The seat of a motion simulator stands on a welded steel box. This is the box's front wall, behind the rider's heels. Datum: the deck's top, the seat's centre line, and the wall's front face.

- The box is 430 mm wide and 160 mm high.
- Side walls, 3 mm thick, butt against the back of this wall, with their outer faces at x = ±215 mm.
- The deck has two 9 mm holes at x = ±165, 26 mm behind the front face. M8 screws come up from below, and whoever drives them can't reach into the box.
- It takes half of the seat's load: 980 N down and 490 N sideways.
- Nothing may stick out toward the heels.
- 120 a year, indoors, painted.

Wall and foot are one piece of 3.04 mm S235, cut by laser and folded once. The foot turns inward, under the seat, so the front stays flat toward the heels. It is 44 mm deep, which gives the screws 26 mm behind the face a full seat. Its ends stop 4 mm short of the side walls, so it drops between them without trimming.

Whoever drives the screws can't hold the nuts, so these must be fixed beforehand. The foot has two 10.5 mm holes that locate the collars of M8 weld nuts.

The wall runs the full 430 mm and covers the side walls' ends, which leaves a straight corner to weld. Only the lowest 6.5 mm stay open, where a notch 7 mm wide frees each end of the bend. It has 36 slots, 26 × 9 mm, in four rows. They leave 11 mm between neighbours, 16 mm between rows, and solid bands of 35 mm below and 40 mm above to carry the sideways load.

CAD program (build123d, mm):

```python
"""Riser front. The deck's top is at z = 730.4, the seat's centre line at x = 0 and the wall's front face at y = -100; the heels are toward +y."""

import math
from build123d import *

THIN = 1.52
SHEET = 1.9
SKIN = 3.04
PLATE = 4.76
BEND_R = {THIN: 2, SHEET: 2, SKIN: 3.5, PLATE: 5}
TUBE = 50.8
RIM_Z = 705
DECK_TOP = RIM_Z + TUBE / 2
RISER_HALF, RISER_REAR, RISER_FRONT, RISER_TOP, RISER_FLANGE = 215, -450, -100, 890, 44
RISER_SLOT = (26, 9)
RISER_PITCH = 37
RISER_ROWS = (770, 795, 820, 845)
RISER_BOLTS = [(x, y) for y in (RISER_REAR + 26, RISER_FRONT - 26) for x in (-165, 165)]
WELD_NUT = {8: (14, 6.5, 10.5, 0.9), 10: (17, 8, 12.5, 1.15)}  # DIN 929: across flats, height, hole for the collar, and the collar's height


def both_sides(half):
    """An outline that is symmetric about x = 0, from the corners of its right half."""
    return [*half, *[(-p[0], *p[1:]) for p in reversed(half)]]


def flat_face(corners):
    return Face(Wire.make_polygon([Vector(p) for p in corners]))


def fold(faces, t, outward):
    """Adds folded sheet of thickness t behind flat outside faces. Each is (corners, the number of the face that it is bent from)."""
    r = BEND_R[t]
    outlines = [[Vector(p) for p in corners] for corners, _ in faces]
    normals, bends = [Vector(outward).normalized()], []

    def trimmed(outline, at, inward):
        kept = []
        for a, b in zip(outline, outline[1:] + outline[:1]):
            u, v = (a - at).dot(inward), (b - at).dot(inward)
            kept += [a] * (u >= 0) + ([a + (b - a) * (u / (u - v))] if u * v < 0 else [])
        return kept

    def into(outline, at, along):
        away = sum(outline, Vector()) / len(outline) - at
        return (away - along * away.dot(along)).normalized()

    for k, (corners, parent) in enumerate(faces[1:], 1):
        normal = normals[parent]
        a, b = [p for p in outlines[k] if abs((p - outlines[parent][0]).dot(normal)) < 1e-6]
        back, on = into(outlines[parent], a, (b - a).normalized()), into(outlines[k], a, (b - a).normalized())
        along = back.cross(normal)
        normals.append(on.cross(along))
        angle = normal.get_angle(normals[k])
        radius = r + t if on.dot(normal) < 0 else -r
        setback = abs(radius) * math.tan(math.radians(angle / 2))
        outlines[parent], outlines[k] = trimmed(outlines[parent], a + back * setback, back), trimmed(outlines[k], a + on * setback, on)
        bends.append((parent, k, a, back, on, along, setback, angle, radius))
    for outline, normal in zip(outlines, normals):
        extrude(flat_face(outline), t, dir=-normal)
    for parent, k, a, back, on, along, setback, angle, radius in bends:
        spans = [[(p - a).dot(along) for p in outlines[i] if abs((p - a).dot(way) - setback) < 1e-6] for i, way in ((parent, back), (k, on))]
        ends = [a + back * setback + along * s for s in (max(map(min, spans)), min(map(max, spans)))]
        inward = -normals[parent]
        section = flat_face([*ends, ends[1] + inward * t, ends[0] + inward * t])
        add(Solid.revolve(section, angle, Axis(ends[0] + inward * radius, normals[parent].cross(normals[k]))))


def pierce(plane, points, d, depth):
    """Round holes that go into the plane."""
    with Locations(*[plane.location * Pos(x, y) for x, y in points]):
        Cylinder(d / 2, depth, align=(Align.CENTER, Align.CENTER, Align.MAX), mode=Mode.SUBTRACT)


def level(z, up=1):
    return Plane((0, 0, z), x_dir=(1, 0, 0), z_dir=(0, 0, up))


def riser_end(y, way, flanges=()):
    """The front or rear wall with its foot. Each further flange is (half width, depth, height)."""
    flanges = [(RISER_HALF - SKIN - 4, RISER_FLANGE, DECK_TOP), *flanges]
    fold([(both_sides([(RISER_HALF, y, DECK_TOP), (RISER_HALF, y, RISER_TOP)]), None),
          *[(both_sides([(half, y, z), (half, y - way * deep, z)]), 0) for half, deep, z in flanges]], SKIN, (0, way, 0))
    pierce(level(DECK_TOP + SKIN), [p for p in RISER_BOLTS if abs(p[1] - y) < RISER_FLANGE], WELD_NUT[8][2], SKIN)


with BuildPart() as front:
    riser_end(RISER_FRONT, 1)
    with BuildSketch(Plane.XZ.offset(-RISER_FRONT)):
        with Locations(*[(k * RISER_PITCH, z) for k in range(-4, 5) for z in RISER_ROWS]):
            SlotOverall(*RISER_SLOT)
    extrude(amount=SKIN, mode=Mode.SUBTRACT)

result = front.part
```
